- Number needed: 20,000 a year, two for each small indoor car.
- Job: carry one end of the upper deck above the base plate, and leave the way between its feet open, at least 45 mm wide and 15 mm high above the base plate.
- Datum: middle of the soles, z up.
- Base plate: pockets 14 x 12.5 mm and 1 mm deep, centred at x ±38.25. M3 screws come up through them at x ±38 and end 5 mm above the soles.
- Deck: stands on two hexagonal standoffs, 5.5 mm across flats, at x ±19.5, with their lower ends at z 27. They have M3 threads 8 mm deep in those ends.
- Load: up to 10.8 N upward, when the car is lifted by one end of its deck.

The standoffs are 39 mm apart and the screws below 76 mm, so the legs must spread. I mould the arch in ABS, closed in front and hollow from behind, with walls of about 2 mm in a 12 mm depth. That gives a deep section without thick plastic. Slides from above and below make the vertical holes.

The bar is 6.3 mm high, and 6 mm under the standoffs, so a 12 mm screw reaches 6 mm into a standoff. It stays solid around these screws, where a hollow bar would be crushed, and shallow spot faces give the standoffs flat seats. The opening is 20 mm high above the base, less 2.4 mm at the screw heads, and narrows from 63 mm between the feet to 49 mm at the top.

Each foot is solid up to 7.4 mm except for a slot, into which a nut slides from behind, 2 mm above the sole. The nut ends at 4.4 mm, so the screw passes fully through it. Two posts rise 11.7 mm above the bar, outside the standoffs.

The part in CadQuery (millimetres):

```python
"""Arch. Closed in front, hollow from behind; the soles lie on z = 0."""

import math
import cadquery as cq

SIDES = (1, -1)
M3_CLEAR = 3.4
NUT_AF, NUT_H = 5.5, 2.4  # ISO 4032 M3
TRAP_AF = NUT_AF + 0.05  # snug pockets that keep the nuts from turning
LEAST_DRAFT = 0.5
BASE_Z, BASE_T = 52, 4
SKIN = 2
ARCH_T, ARCH_SINK = 12, 1
ARCH_WALL, SPOT_R, SPOT_DEPTH = 1.8, 3.5, 0.3  # hollow from behind; spot faces for the standoffs
ARCH_Z = BASE_Z + BASE_T - ARCH_SINK
ARCH_FOOT_OUT, ARCH_FOOT_IN, ARCH_FOOT_H = 45, 31.5, 3
ARCH_SCREW_X, ARCH_SOLE, ARCH_BLOCK = 38, 2, 7.4  # a nut slides into each foot from behind
ARCH_LEG_IN, ARCH_SHOULDER_H = 34, 25
POST_IN, POST_OUT, POST_TOP = 24.5, 30.5, 94
BAR_TOP, BAR_T = 82, 6
STANDOFF_X = 19.5


def mirrored(half):
    """A whole outline, clockwise, from its right half."""
    return [*half, *[(-x, *rest) for x, *rest in reversed(half)]]


def tan(degrees):
    return math.tan(math.radians(degrees))


def directions(points):
    """Each point with the directions of the edges that reach and leave it."""
    edges = [(b - a).normalized() for a, b in zip(points, points[1:] + points[:1])]
    return zip(points, edges[-1:] + edges[:-1], edges)


def outline(corners, grow=0):
    """A clockwise outline with rounded corners (x, y, radius), grown all round by so much."""
    arcs = []
    points = [cq.Vector(x, y) for x, y, _ in corners]
    for (point, a, b), (*_, radius) in zip(directions(points), corners):
        left = math.copysign(1, a.cross(b).z)
        inward = (b - a).normalized()
        centre = point + inward * (radius / math.sqrt((1 + a.dot(b)) / 2))
        r = radius - grow * left
        start = centre + cq.Vector(a.y, -a.x) * (left * r)
        end = centre + cq.Vector(b.y, -b.x) * (left * r)
        arcs.append((start, centre - inward * r, end))
    wire = cq.Workplane("XZ").moveTo(arcs[-1][2].x, arcs[-1][2].y)
    for start, middle, end in arcs:
        wire = wire.lineTo(start.x, start.y).threePointArc((middle.x, middle.y), (end.x, end.y))
    return wire.close().val()


def polygon(points, grow=0):
    """A clockwise outline with sharp corners, grown all round by so much."""
    grown = []
    for point, a, b in directions([cq.Vector(x, y) for x, y in points]):
        move = grow / (1 + a.dot(b))
        grown.append((point.x - (a.y + b.y) * move, point.y + (a.x + b.x) * move))
    return cq.Workplane("XZ").polyline(grown).close().val()


def slab(w, h, x=0, y=0):
    """The section of a rectangle about x, y, for along_y()."""
    corners = [(x + u, y + v) for u, v in mirrored([(w / 2, h / 2), (w / 2, -h / 2)])]
    return lambda grow: polygon(corners, grow)


def along_y(section, y0, y1, draft=LEAST_DRAFT):
    """A prism from y0 to y1 that narrows by the draft; section(grow) gives its outline in x and z."""
    start = section(0).translate(cq.Vector(0, y0, 0))
    end = section(-abs(y1 - y0) * tan(draft)).translate(cq.Vector(0, y1, 0))
    return cq.Workplane(obj=cq.Solid.makeLoft([start, end], True))


ARCH_SEAT = BAR_TOP - ARCH_Z
ARCH_UPPER = [(POST_IN, ARCH_SEAT + SPOT_DEPTH, 0.5), (POST_IN, POST_TOP - ARCH_Z, 0.5), (POST_OUT, POST_TOP - ARCH_Z, 0.5), (POST_OUT, ARCH_SHOULDER_H, 8), (ARCH_FOOT_OUT, ARCH_SINK, 0.5)]
ARCH_UNDER = [(ARCH_LEG_IN, 2 * ARCH_FOOT_H, 3), (POST_IN, ARCH_SEAT - BAR_T, 0.5)]


def arch_hollow():
    face, corners = ARCH_T / 2, [(x, z) for x, z, *_ in mirrored([*ARCH_UPPER[:-1], (ARCH_FOOT_OUT + 0.6, 0), (ARCH_LEG_IN, 0), *ARCH_UNDER])]
    room = along_y(lambda grow: polygon(corners, grow - ARCH_WALL), face, SKIN - face)
    for side in SIDES:  # what stays solid round the screws
        room = room.cut(along_y(slab(M3_CLEAR + 2.6, 2 * BAR_T, x=side * STANDOFF_X, y=ARCH_SEAT - BAR_T / 2), face, -face, -LEAST_DRAFT))
    room = room.cut(along_y(slab(3 * ARCH_FOOT_OUT, 2 * ARCH_BLOCK), face, -face, -LEAST_DRAFT))
    grow = face * tan(LEAST_DRAFT)
    for side in SIDES:
        room = room.union(along_y(slab(TRAP_AF + 2 * grow, NUT_H + 0.2 + 2 * grow, x=side * ARCH_SCREW_X, y=ARCH_SOLE + NUT_H / 2 + 0.1), face, -TRAP_AF * tan(30)))
    return room


face, foot = ARCH_T / 2, [(ARCH_FOOT_OUT, -1, 0.5), (ARCH_FOOT_IN, -1, 0.5), (ARCH_FOOT_IN, ARCH_FOOT_H, 0.5)]
arch = (
    along_y(lambda grow: outline(mirrored([*ARCH_UPPER, *foot, *ARCH_UNDER]), grow + face * tan(LEAST_DRAFT)), face, -face)
    .intersect(cq.Workplane("XY").box(3 * ARCH_FOOT_OUT, 2 * ARCH_T, POST_TOP, centered=(True, True, False)))
    .cut(arch_hollow())
    .copyWorkplane(cq.Workplane("XY", origin=(0, 0, ARCH_SEAT + 1)))
    .pushPoints([(side * STANDOFF_X, 0) for side in SIDES])
    .cboreHole(M3_CLEAR, 2 * SPOT_R, 1, BAR_T + 2)
    .copyWorkplane(cq.Workplane("XY"))
    .pushPoints(mirrored([(ARCH_SCREW_X, 0)]))
    .circle(M3_CLEAR / 2)
    .cutBlind(ARCH_BLOCK - 1.4)
)

result = arch
```
